Close off a screw pocket on the side of a robot's upper arm. The pocket is round, 119 mm across, and holds nine heads that clamp the elbow's reducer. Around it the cast aluminium arm has a flat ledge, set 5 mm below the surrounding rim, inside a machined bore of 138 mm. Three M4 threads stand in the ledge on a 129 mm circle, evenly spaced.

The closure only keeps out spatter and dust to IP40; it carries no load. It should stay within the rim's depth, apart from screw heads, because hoses swing past. Fitters remove it to check the screws beneath. It moves with the arm, so keep it light. It will be painted. Make 200 a year.

With no load to carry, this can be a flat disc. I use 2 mm 5052 aluminium: light on a moving arm, stiff enough over 119 mm, and easily laser cut and painted.

The disc is 137 mm across, which leaves 0.5 mm all round in the 138 mm bore. That gap takes up paint and keeps the cap from binding, but it gives no grip on a disc that lies below the rim: with the three screw holes alone, the cap would have to be pried out. So there is a fourth hole on the 129 mm circle, midway between two screw holes, cut at 3.3 mm and tapped M4. One of the cap's own M4 x 10 screws, turned in there against the ledge, stands up to 8 mm out of the 2 mm disc and lifts it past the 5 mm rim. The sheet holds nearly three turns of thread, enough for a cap of 80 g, and the ledge behind the hole keeps dust from the pocket. The disc overlaps the ledge by 9 mm, enough to keep spatter out of the pocket without a seal.

Three 4.5 mm holes on the 129 mm circle match the threads. The ledge is narrow, so only about 1.8 mm of metal remains outside each hole; that is acceptable because the screws merely hold the cap in place. The disc lies 3 mm below the rim, clear of passing hoses. Tumbling takes off the burrs before painting, and a plug keeps the paint out of the M4 thread.

The part in build123d (millimetres):

```python
"""Elbow cap."""

import math
from collections import namedtuple
from build123d import *

TAP_DRILL = {3: 2.5, 4: 3.3, 5: 4.2, 6: 5, 8: 6.8, 10: 8.5, 12: 10.2, 16: 14}
CLEAR = {3: 3.4, 4: 4.5, 5: 5.5, 6: 6.6, 8: 9, 10: 11, 12: 13.5, 16: 17.5}  # ISO 273 medium
Bolts = namedtuple("Bolts", "n pcd d start", defaults=(0,))
UPPER_ARM = 730
Hub = namedtuple("Hub", "x r face shoulder back back_r pocket floor cap cap_y cap_bolts")
ELBOW_HUB = Hub(UPPER_ARM, 88, -117, -138, -158, 74, 119, -137, 138, -153, Bolts(3, 129, 4))
CAP_T = 2
CAP_JACK = Bolts(1, 129, 4, 60)  # midway between two screws; a screw turned in here lifts the cap off its ledge
UP, DOWN = (Align.CENTER, Align.CENTER, Align.MIN), (Align.CENTER, Align.CENTER, Align.MAX)
FLIP = Rot(180, 0, 0)


def ring(bolts, frame=Location(), z=0, flip=False):
    """The places of a bolt circle about the frame's z."""
    turns = [math.radians(bolts.start + 360 * k / bolts.n) for k in range(bolts.n)]
    return [frame * Pos(bolts.pcd / 2 * math.cos(a), bolts.pcd / 2 * math.sin(a), z) * (FLIP if flip else Location()) for a in turns]


def holes(places, d, depth):
    """Holes that go in against each place's z."""
    with Locations(*places):
        Cylinder(d / 2, depth, align=DOWN, mode=Mode.SUBTRACT)


def rod(d, z0, z1, place=Location(), mode=Mode.ADD):
    with Locations(place * Pos(0, 0, z0)):
        Cylinder(d / 2, z1 - z0, align=UP, mode=mode)


hub = ELBOW_HUB

with BuildPart() as cap:
    rod(hub.cap - 1, 0, CAP_T)
    holes(ring(hub.cap_bolts, z=CAP_T), CLEAR[hub.cap_bolts.d], CAP_T)
    holes(ring(CAP_JACK, z=CAP_T), TAP_DRILL[CAP_JACK.d], CAP_T)  # tapped M4 after cutting

result = cap.part
```
